Each channel of a twelve-channel pipette has its own cylinder: a piston moves air inside it, and a disposable tip is wedged on its lower end. Heights count from the frame shelf on which it rests.

- Tip: mouth 5.2 across, narrowing inward by 0.07 per mm; mouth at -5.2, seated 7 deep. It must seal, yet come off with a few newtons.
- Frame: opening of 5.8 through the shelf, 1.6 thick; guide opening of 6.4 from 22.8 to 24.4; stop face at 29.3.
- A spring, 8.2 outside and 6.9 inside, fills 1.5 to 9.5 and presses the cylinder down with 5.4 N. The cylinder gives way upward by 1.5. The ring above the spring has an opening of 6.7.
- Piston seal: lip of 4.2, meant for a 4.0 bore; its edge works from 1.9 to 22.9.
- Neighbours at 9 pitch. Autoclaved at 121 °C.
- 36,000 a year.

Two surfaces must be free of seams: the cone and the bore. So the mould parts at the flange, and one polished core pin forms the inside. Medical polypropylene stands the autoclave.

The cone is 4.75 mm at its end and widens by 0.07 mm per mm, like the tip. Seated 7 mm deep, it has 0.04 mm of press. Full contact would make it hard to strip, so the cone is relieved by up to 0.27 mm between two bands, and the tip touches only near its mouth and at the cone's end.

An 8.4 mm flange, 1.5 mm thick, rests on the shelf and carries the spring. The bore is 4 mm and begins 0.3 mm above the shelf. Even with the cylinder lifted 1.5 mm, the seal's edge clears its floor by 0.1 mm. A lead-in at the top lets the seal enter.

Outside, the barrel tapers from 6.6 to 6.05 mm, which gives draft and passes both openings. The top ends 1.5 mm below the stop.

The part in CadQuery (millimetres):

```python
"""Cylinder, upright; z counts from the cone's lower end, 12.2 below the frame shelf."""

import cadquery as cq

TIP_GAP = 1
CONE_D, CONE_TAPER, CONE_L, CONE_SEAT = 4.75, 0.07, 10, 7
CONE_BANDS, CONE_RELIEF, CONE_LEAD_IN = (0.7, 6.5), 0.27, 0.25  # the cone is eased between two bands, so that twelve tips seat and leave with a hand's force
BORE_D = 4
CYLINDER_L, BORE_L, FLANGE_D, FLANGE_H, SHANK_D, BARREL_D, CONE_BORE = 40, 27.5, 8.4, 1.5, 5.6, 6.6, 3.3
CYLINDER_Z = -TIP_GAP - CONE_SEAT
FRAME_FOOT = 2.6
SHELF = 1.6
CONE_SPRING_Z = FRAME_FOOT + SHELF + FLANGE_H


def turned(*points):
    """A profile of (diameter, height) revolved about z."""
    profile = [(d / 2, z) for d, z in points]
    return cq.Workplane("XZ").polyline(profile).close().revolve(360, (0, 0), (0, 1))


floor, flange = CYLINDER_L - BORE_L, CONE_SPRING_Z - CYLINDER_Z
low, high = CONE_BANDS
steps = ((0, 0.1), (CONE_LEAD_IN, 0), (low, 0), (high - 0.4, CONE_RELIEF), (high, 0), (CONE_L, 0))
cone = [(CONE_D + CONE_TAPER * z - eased, z) for z, eased in steps]
body = turned((0, 0), *cone, (SHANK_D, flange - FLANGE_H), (FLANGE_D, flange - FLANGE_H), (FLANGE_D, flange), (BARREL_D, flange),
              (BARREL_D - 0.55, CYLINDER_L), (0, CYLINDER_L))  # tip cone 200
bore = turned((0, 0), (CONE_BORE, 0), (CONE_BORE + 0.25, floor - 0.5), (BORE_D, floor), (BORE_D, CYLINDER_L - 1), (BORE_D + 0.5, CYLINDER_L), (0, CYLINDER_L))

result = body.cut(bore)
```
